Please design the arm that holds the tape roll on our winder's rotor; we need 200 a year. Measure from the rotor's axis, with Y toward the roll.

The arm lies on the carrier's flat front, a disc of 45.75 mm radius with M4 threads at (±12, 40.5). The roll's axle stands on the arm's front at (−3.5, 73). Its foot is 9 mm across and tapped M4. A brake lining 18 mm across is glued round it and needs a flat face.

A full roll weighs 150 g, and its middle plane runs 20 mm ahead of the arm. At 500 rpm it pulls outward with 0.15 × 0.073 × 52.4² = 30 N.

Outside the carrier's rim, fixed axle tips end only 2.4 mm behind the plane of its front face. On that face the harness guide's flange, 2.5 mm thick, takes the room below y = 24.5. Ahead of the flange the guide reaches only to y = 17.5, and the largest roll, 110 mm across, must clear it there. Lint and tape glue settle everywhere, and hands work close by.

The arm carries a spinning roll about 27 mm beyond the carrier's rim, close in front of fixed axle tips. A flat plate does this, milled from 6061-T6 bar to keep the rotor light.

The roll's pull acts 22.5 mm from the middle of the 5 mm plate and bends it with 30 × 22.5 = 675 N mm. The weakest section is at the carrier's screws, where about 20 mm of width remains beside the countersinks: 675/(20 × 5²/6) = 8 MPa.

The two M4 screws are countersunk from the front, and their cones also centre the arm. The axle's M4 screw comes from behind. Its countersink is 2.5 mm deep, so the head lies flush and the arm's back stays flat.

The plate starts at y = 33.5, clear of the guide, and ends at y = 82. Its corners are well rounded for the hands nearby. An oblong slot, 5 mm wide, lies outside the lining's seat.

CAD program (build123d, mm):

```python
"""Chuck arm."""

import math
from build123d import *

def heading(a, b):
    return math.degrees(math.atan2(b[1] - a[1], b[0] - a[0]))


def grid(dx, dy, about=(0, 0)):
    return [(about[0] + i * dx / 2, about[1] + j * dy / 2) for i in (-1, 1) for j in (-1, 1)]


CLEAR = {2.5: 2.9, 3: 3.4, 4: 4.5, 5: 5.5, 6: 6.6}
SUNK_HEAD = 2.24  # head diameter over thread diameter
SEAM_EDGE = 0.3
GUIDE_W = 30
GUIDE_WALL = 2.5
ARM_T, ARM_ROOT, ARM_SCREW_X, ARM_SCREW_Y = 5, 33.5, 12, 40.5
ARM_SCREWS = grid(2 * ARM_SCREW_X, 2 * ARM_SCREW_Y)
ROLL_D, ROLL_ROOM = 110, 0.5  # the largest roll of tape just clears the guide
CHUCK_AT, CHUCK_ARM_EDGE, CHUCK_ARM_END = (-3.5, GUIDE_W / 2 + GUIDE_WALL + ROLL_ROOM + ROLL_D / 2), -19.5, 82
CHUCK_ARM = [(CHUCK_ARM_EDGE, ARM_ROOT, 6), (17, ARM_ROOT, 5), (19.5, 44, 6), (33.5, 52, 12), (30, 75, 12), (8, CHUCK_ARM_END, 30), (CHUCK_ARM_EDGE, CHUCK_ARM_END, 10)]
ARM_SLOT, ARM_SLOT_W = [(4, 61), (22, 54.5)], 5
CHUCK_THREAD = 4
FLIP = Rot(180, 0, 0)
DOWN = (Align.CENTER, Align.CENTER, Align.MAX)


def level(points, z):
    return [Pos(*p, z) for p in points]


def outline(corners):
    """A polygon through (x, y, corner radius)."""
    with BuildSketch() as sketch:
        Polygon(*[c[:2] for c in corners], align=None)
        for x, y, r in corners:
            if r:
                fillet(sketch.vertices().sort_by_distance((x, y, 0))[0], r)
    return sketch.sketch


def track_of(points, width):
    """What a cutter of this width clears along the points."""
    with BuildSketch() as sketch:
        for a, b in zip(points, points[1:]):
            with Locations(((a[0] + b[0]) / 2, (a[1] + b[1]) / 2)):
                SlotCenterToCenter(math.dist(a, b), width, rotation=heading(a, b))
    return sketch.sketch


def drill(places, d, depth):
    """Holes that run from each place down its -Z."""
    with Locations(*places):
        Cylinder(d / 2, depth, align=DOWN, mode=Mode.SUBTRACT)


def countersink(places, d, depth):
    """Clearance holes for ISO 10642 screws."""
    drill(places, CLEAR[d], depth)
    with Locations(*places):
        Cone(d / 2, SUNK_HEAD * d / 2, (SUNK_HEAD - 1) * d / 2, align=DOWN, mode=Mode.SUBTRACT)


with BuildPart() as arm:
    extrude(outline(CHUCK_ARM), ARM_T)
    chamfer(arm.faces().filter_by(Axis.Z).edges(), SEAM_EDGE)
    extrude(track_of(ARM_SLOT, ARM_SLOT_W), ARM_T, mode=Mode.SUBTRACT)
    countersink(level([p for p in ARM_SCREWS if p[1] > 0], ARM_T), 4, ARM_T)
    countersink([Pos(*CHUCK_AT) * FLIP], CHUCK_THREAD, ARM_T)

result = arm.part
```
